A shaft-digging machine has a round hub, and its turning frame hangs on a slewing ring under the hub's floor. This wall ties floor to deck just outside that ring. Datum: the hub's axis and the floor's top face.
- Ten walls a year, all in one machine, at steps of 36 degrees.
- The deck's underside is 990 mm above the floor; the deck's inner edge is at radius 2,100 mm.
- The floor is 50 mm thick and runs on outward under the hub's outer wall, to which it is welded 920 mm beyond this one, middle to middle.
- The ring's bolts stand on radius 2,010 mm in sleeves of 70 mm diameter, and must stay within reach of a socket.
- An upright rib meets the wall's outer face about 5 degrees from its middle.
- A fitter must get through between two walls: at least 450 mm.
- Worst pull on one wall: 420 kN, from hanging weight and overturning.
- The hub is flooded with muddy water.

The pull has to go straight up from the bolt circle into the deck, so the wall stands close to the bolts, with room left for a socket. With its inner face at 2,100 mm it lies flush with the deck's edge and 55 mm clear of the sleeves.

It spans 22 degrees. That leaves 14 degrees to the next wall, a gap of about 510 mm for the fitter.

The plate is 30 mm thick. Over an arc of 812 mm the 420 kN make only 17 MPa of plain tension. But the bolts pull 105 mm inside the plate's middle, a moment of 44 kN m, and the plate alone would bend under it at 362 MPa, past its yield of 345 MPa. The floor takes most of that: by thickness cubed over span it is five times as stiff (50³/920 against 30³/990). The plate's sixth adds 60 MPa, which makes 77 MPa in all, even without the rib's help. So stress does not set the thickness; a stiff seat for the ring is worth more here than saved steel.

S355 plate is torch-cut flat and then rolled to the radius. It has no holes, since water passes between the walls. The square top and bottom edges are welded to deck and floor over their whole length.

CAD program (CadQuery, mm):

```python
"""Hub inner wall. Hangs the slewing ring from deck and ribs; a fitter passes between two of them."""

import math
import cadquery as cq


def sin(a): return math.sin(math.radians(a))


def cos(a): return math.cos(math.radians(a))


def polar(r, a): return (r * cos(a), r * sin(a))


LEG_DEPTH = 1050
LEG_T = 30
WEB_H = LEG_DEPTH - 2 * LEG_T
HUB_WALL_T = 30
INNER_WALL_ARC = 22
DECK_IN = 2100


def sector(inner, outer, arc):
    """A piece of a ring, even about +x."""
    return (
        cq.Workplane("XY")
        .moveTo(*polar(inner, -arc / 2))
        .lineTo(*polar(outer, -arc / 2))
        .threePointArc((outer, 0), polar(outer, arc / 2))
        .lineTo(*polar(inner, arc / 2))
        .threePointArc((inner, 0), polar(inner, -arc / 2))
        .close()
    )


inner = DECK_IN
thickness = HUB_WALL_T
arc = INNER_WALL_ARC
height = WEB_H

result = sector(inner, inner + thickness, arc).extrude(height)
```
